Please design the worm for our geared joints; one robot has five, so 300 a year. Take zero at the point of the worm's axis that lies nearest the wheel's axis, positive toward the motor.

The wheel moves one tooth per turn. Its teeth ask for a right-hand thread of 7.922 mm pitch, 20° flanks and 19 mm pitch diameter. The housing's tunnel is 25 mm wide.

A drawn-cup needle bearing (12 × 18 × 12), without an inner ring, sits at −30 to −18 in the bottom of a blind bore. A four-point bearing (17 × 40 × 12) sits at 27 to 39 and takes thrust both ways. The motor's adapter begins at 45. Its 10 mm shaft, with a 3 mm key, reaches in to 28.

Torque is 15.3 N m and thrust 6.5 kN, both half as much again at peak. Slow, intermittent running in EP grease.

Needles run straight on the far journal and the thread slides under 6.5 kN, so both must be hard. I choose 16MnCr5, turned and threaded, case-hardened there, ground on the journals and lapped with its wheel.

The thread is 25 mm long, just over three turns, and 23 mm across its tips, which leaves 1 mm all round in the tunnel. The far journal is 11.99 mm and slides in, because the needles roll on it and need running clearance.

The near journal is 17.01 mm, a light press. Its bearing sits between a 22 mm collar and a lock nut on an M17 × 1 thread, so thrust passes both ways. The motor's bore stops at 25, inside the collar, and the 13.9 mm neck beside the thread stays solid. The thinnest wall is about 1.2 mm, at the keyway's corners under the nut thread's relief.

CAD program (CadQuery, mm):

```python
"""Large worm."""

import math
import cadquery as cq

LEAD_IN = 0.4

MOTOR_SHAFT, MOTOR_OUT, MOTOR_KEY = 10, 28, 3
BEARINGS = {"QJ203": (17, 40, 12), "HK1212": (12, 18, 12)}
MODULE, TEETH, WORM_D, LEAD_ANGLE, THREAD = 2.5, 20, 19, 7.5, 12.5
FAR, FAR_X = "HK1212", -18
NEAR, NEAR_X = "QJ203", 27
COLLAR_D, COLLAR_X = 22, 23
ADAPTER_X, ADAPTER_L = 45, 11
ADDENDUM, DEDENDUM, FLANK = 0.8, 1, math.tan(math.radians(20))  # stub teeth, in modules; the flanks' slope
WORM_NUT = (17, 28, 5)
BACKLASH = 0.12
CHIP_ROOM = 3
KEYS = {3: (3, 1.8, 1.4)}  # DIN 6885: height, depth in the shaft, depth in the hub
SNUG = 0.01


def worm_d(modules=0):
    """The worm's pitch diameter, or the one that lies so many modules further out."""
    return WORM_D + 2 * modules * MODULE


def worm_groove(d):
    """Width of the thread's groove at diameter d."""
    return lead / 2 + BACKLASH + (d - worm_d()) * FLANK


def turn(*corners):
    """Revolves a half section, given as corners (diameter, z), about z."""
    return cq.Workplane("XZ").polyline([(d / 2, z) for d, z in corners]).close().revolve(360, (0, 0), (0, 1))


def worm_journals():
    """Diameter, start and end of the two journals.
    The far one slides into its bearing at the bottom of a blind bore, and is the needles' raceway."""
    far_d, _, far_w = BEARINGS[FAR]
    near_d, _, near_w = BEARINGS[NEAR]
    return (far_d - SNUG, FAR_X - far_w + 0.5, FAR_X + 0.5), (near_d + SNUG, NEAR_X, NEAR_X + near_w - 0.5)


def worm_blank():
    """Chamfered at both ends of the thread, so that this starts blunt. The large one ends in the thread for its lock nut."""
    neck, end, nut = root - 0.1, ADAPTER_X, WORM_NUT[0]
    (far_d, start, shoulder), (near_d, _, seat) = worm_journals()
    crest = THREAD - round((tip - neck) / 2 * math.tan(math.radians(30)), 1)
    cone = COLLAR_X - round((COLLAR_D - neck) / 2)
    body = turn(
        (0, start), (far_d - 2 * 0.5, start), (far_d, start + 0.5), (far_d, shoulder), (neck, shoulder),
        (neck, -THREAD), (tip, -crest), (tip, crest), (neck, THREAD),
        (neck, cone), (COLLAR_D, COLLAR_X), (COLLAR_D, NEAR_X), (near_d, NEAR_X),
        (near_d, seat), (nut - 1.5, seat), (nut - 1.5, seat + 1.5), (nut, seat + 1.5),
        (nut, end - 0.6), (nut - 2 * 0.6, end), (0, end),
    )
    d, bottom = MOTOR_SHAFT, end - motor_reach - CHIP_ROOM
    bore = turn((0, end), (d + 2 * LEAD_IN, end), (d, end - LEAD_IN), (d, bottom), (0, bottom))
    return body.cut(bore)


# The wheel's. The large wheel's teeth are shifted half a module outward from it, which thickens their roots.
pitch_d = MODULE * TEETH / math.cos(math.radians(LEAD_ANGLE))
motor_reach = MOTOR_OUT - ADAPTER_L  # how far the gearmotor's shaft goes into the worm

tip, root, lead = worm_d(ADDENDUM), worm_d(-DEDENDUM), round(math.pi * pitch_d / TEETH, 3)
turns = math.ceil(THREAD / lead + 0.4)
groove = [(d / 2, side * worm_groove(d) / 2) for d, side in ((root, -1), (tip + 1, -1), (tip + 1, 1), (root, 1))]
helix = cq.Wire.makeHelix(lead, lead, root / 2)
one_turn = cq.Workplane("XZ").polyline(groove).close().sweep(helix, isFrenet=True)

part = worm_blank()
for k in range(-turns, turns):
    part = part.cut(one_turn.translate((0, 0, k * lead)))

# The hub's keyway, toward x
keyway = cq.Workplane("XY", origin=(0, 0, ADAPTER_X - motor_reach)).box(
    MOTOR_SHAFT / 2 + KEYS[MOTOR_KEY][2], MOTOR_KEY, motor_reach, centered=(False, True, False)
)

result = part.cut(keyway)
```
